A small sensor amplifier hangs under the turning head of a wafer robot and needs a shield toward the front and from below. Origin: the turn axis, at the head plate's underside; -y is the front.
- Amplifier: x -160 to -90, y -188 to -172, 15 mm deep.
- One lead leaves at x -153 and goes up through a 16 mm hole at x -180, y -180; cover that too. The other leaves at x -97 toward +x.
- The plate's front edge is at y -212.5 between x ±187, and at y -197 beyond. It can be tapped.
- Fixed parts reach up close to the plate within 177 mm of the axis; the cover sweeps round outside them.
- Must come off from below without disturbing the leads. Visible, wiped clean.
- 120 a year, two per robot.

Only the front and the underside need closing, so an open channel is enough: a floor 35 mm wide, a front wall 20 mm high and a flange turned outward to screw on. Two bends in 1 mm stainless 304, cut by laser and then mirror-polished, make it easy to wipe.

It runs from x -215 to -84, past the amplifier and the hole for its lead. The floor passes 4 mm under the amplifier. Both ends and the back are open, so the leads lie freely and the cover drops straight down past them. The corner nearest the axis, at x -84, y -161, is 181.6 mm out and clears the fixed parts by over 4 mm.

The flange is kept only from x -153 to -84, where the plate reaches far enough forward. Two M3 screws hold it. Beyond the flange the wall's top is cut down by 3 mm, which clears the flange's bend, as that ends 2 mm down. The wall keeps this height in front of the lead: a notch next to the flange, from x -172 to -153 and down to 9 mm below the plate, would leave the lead open to the front, and nothing needs to pass through it.

The part in build123d (millimetres):

```python
"""Amplifier cover."""

import math
from typing import NamedTuple
from build123d import *

PITCH = {3: 0.5, 4: 0.7, 5: 0.8, 6: 1, 8: 1.25, 12: 1.75, 16: 2}
CLEARANCE = {3: 3.4, 4: 4.5, 5: 5.5, 6: 6.6, 8: 9, 12: 13.5}
COUNTERBORE = {3: 6.5, 4: 8, 5: 9.5, 6: 11, 8: 15}
DRILL_POINT = 140
SKIN = 1  # polished covers
UP = (0, 0, 1)
CUT = Mode.SUBTRACT
ON = (Align.CENTER, Align.CENTER, Align.MIN)


class Screws(NamedTuple):
    """Like screws: where their heads bear, the way they point, and the grip up to the tapped face."""
    head: str
    d: int
    length: float
    way: tuple
    at: list
    grip: float

    def moved(self, *frames):
        way = (Location((0, 0, 0), frames[0].orientation) * Pos(self.way)).position
        return self._replace(way=tuple(way), at=[tuple((f * Pos(p)).position) for f in frames for p in self.at])

    def side(self, axis, s):
        """Those that lie toward s on an axis."""
        return self._replace(at=[p for p in self.at if p["xyz".index(axis)] * s > 0])

    def places(self, along=0):
        return [Location(Plane(Vector(p) + Vector(self.way) * along, z_dir=self.way)) for p in self.at]

    def threads(self, depth):
        return [{"male": False, "d": self.d, "pitch": PITCH[self.d], "from": tuple(a.position), "to": tuple(b.position)}
                for a, b in zip(self.places(self.grip), self.places(self.grip + depth))]


def grid(xs, ys, zs):
    xs, ys, zs = (v if isinstance(v, (tuple, list)) else [v] for v in (xs, ys, zs))
    return [(x, y, z) for x in xs for y in ys for z in zs]


BULGE_Y = 214
AMP_COVER_X, AMP_COVER_Y, AMP_COVER_H, AMP_FLANGE_START = (-215, -84), (-196, -161), 20, -153
AMP_COVER_SCREWS = Screws("Button", 3, 6, UP, grid((-143, -124), -205.5, -SKIN), SKIN)


def block(x, y, z, mode=Mode.ADD):
    with Locations((sum(x) / 2, sum(y) / 2, sum(z) / 2)):
        Box(abs(x[1] - x[0]), abs(y[1] - y[0]), abs(z[1] - z[0]), mode=mode)


def prism(points, w, plane=Plane.XY, mode=Mode.ADD):
    """An outline drawn out from w[0] to w[1]; a third number in a point is that corner's radius."""
    with BuildSketch(plane.offset(min(w)), mode=Mode.PRIVATE) as outline:
        Polygon(*[p[:2] for p in points], align=None)
        for u, v, radius in [p for p in points if len(p) == 3]:
            fillet(outline.vertices().sort_by_distance((u, v, 0))[0], radius)
    extrude(outline.sketch, abs(w[1] - w[0]), dir=plane.z_dir, mode=mode)


def folded(line, t, w, plane=Plane.XY):
    """Sheet of thickness t on the left of a line, with an inside radius of t at each bend."""
    points = [Vector(p) for p in line]
    lefts = [Vector(UP).cross(b - a).normalized() for a, b in zip(points, points[1:])]
    mitres = [lefts[0], *((a + b) / (1 + a.dot(b)) for a, b in zip(lefts, lefts[1:])), lefts[-1]]
    radii = [(), *((2 * t, t) if a.cross(b).Z > 0 else (t, 2 * t) for a, b in zip(lefts, lefts[1:])), ()]
    near = [(p.X, p.Y, *r[:1]) for p, r in zip(points, radii)]
    far = [((p + m * t).X, (p + m * t).Y, *r[1:]) for p, m, r in zip(points, mitres, radii)]
    prism(near + far[::-1], w, plane)


def holes(places, d, depth, point=False):
    with Locations(*places):
        Cylinder(d / 2, depth, align=ON, mode=CUT)
        if point:
            with Locations((0, 0, depth)):
                Cone(d / 2, 0, d / 2 / math.tan(math.radians(DRILL_POINT / 2)), align=ON, mode=CUT)


def clearance(*patterns, sunk=0):
    for p in patterns:
        holes(p.places(), CLEARANCE[p.d], p.grip)
        if sunk:
            holes(p.places(-sunk), COUNTERBORE[p.d], sunk)


YZ = Plane.YZ  # u = y, v = z, w = x

y = AMP_COVER_Y[0]
with BuildPart() as cover:
    folded([(AMP_COVER_Y[1], SKIN - AMP_COVER_H), (y + SKIN, SKIN - AMP_COVER_H), (y + SKIN, 0), (-211, 0)], SKIN, AMP_COVER_X, YZ)
    block((AMP_COVER_X[0], AMP_FLANGE_START), (-BULGE_Y, y + 2), (-3, 0), CUT)  # no flange here; the wall stands on in front of the lead
    clearance(AMP_COVER_SCREWS)

result = cover.part
```
